- This piece joins the lower frame of a tracked robot base to the two beams that carry one track's road wheels.
- Datum: the outer face of the frame's lower rail, a tube 40 wide and 20 high, at its mid-height.
- Below it, two blocks, each 40 along the base and 20 across, are centred 57 and 103 mm out, with their tops 10 below the datum.
- Above it, an upright 40 x 20 stands centred 103 out, its outer face at 113. A 2 mm plate covers the outer end.
- Road wheels of 130 diameter turn 75 mm ahead and behind, with axes 48.5 below the datum.
- Loads: 4.1 kN upward, 80 out, when the base lands on a kerb; 2.2 kN along the base, 80 above the datum, through the upright.
- Mud and rain; 400 a year.

Landing on a kerb bends this short arm hardest at the rail: 4.1 kN x 80 mm = 328 N m. The upright's pull bends it sideways by another 2.2 kN x 103 mm = 227 N m, and twists it.

The section can't grow much. At 40 wide and 20 deep its lower edges pass the wheels with about 2 mm to spare. So I fill it instead: solid S355 flat bar, 40 x 20, where the two bendings give 123 and 43 MPa. A box tube of the same outside with a 2 mm wall would reach about 350, at a weld, against a yield of 355.

It is sawn square to 113 mm, so its end lies flush with the upright. Plain fillet welds fit up its two sides at the rail, along the upright's inner face and beside the blocks. The bar is as high as the rail and as wide as the upright and the blocks, so the other seams lie flush and are welded as butt seams. At the rail, where the bending is greatest, the weld must fill the grooves that the tube's rounded corners leave along the bar's top and bottom edges.

CAD program (OpenSCAD, mm):

```openscad
// Long outrigger. X runs along the bar; the origin is its middle, 56.5 mm out from the rail's face.

$fn = 96;

TUBE_W = 40;
TUBE_H = 20;
BAR_R = 1;
TRACK_Y = 305;
DISC_PITCH = 46;
RAIL_Y = 205;
RAIL_OUT = RAIL_Y + TUBE_W / 2;
BEAM_OFF = DISC_PITCH / 2;
BEAM_Y = [TRACK_Y - BEAM_OFF, TRACK_Y + BEAM_OFF];
OUTER_FACE = BEAM_Y[1] + TUBE_H / 2;
LONG_OUTRIGGER_L = OUTER_FACE - RAIL_OUT;
length = LONG_OUTRIGGER_L;

module rectangle_rounded(w, h, r) {
    offset(r = r)
        square([w - 2 * r, h - 2 * r], center = true);
}

rotate([90, 0, 90])
    linear_extrude(height = length, center = true)
        rectangle_rounded(TUBE_W, TUBE_H, BAR_R);
```
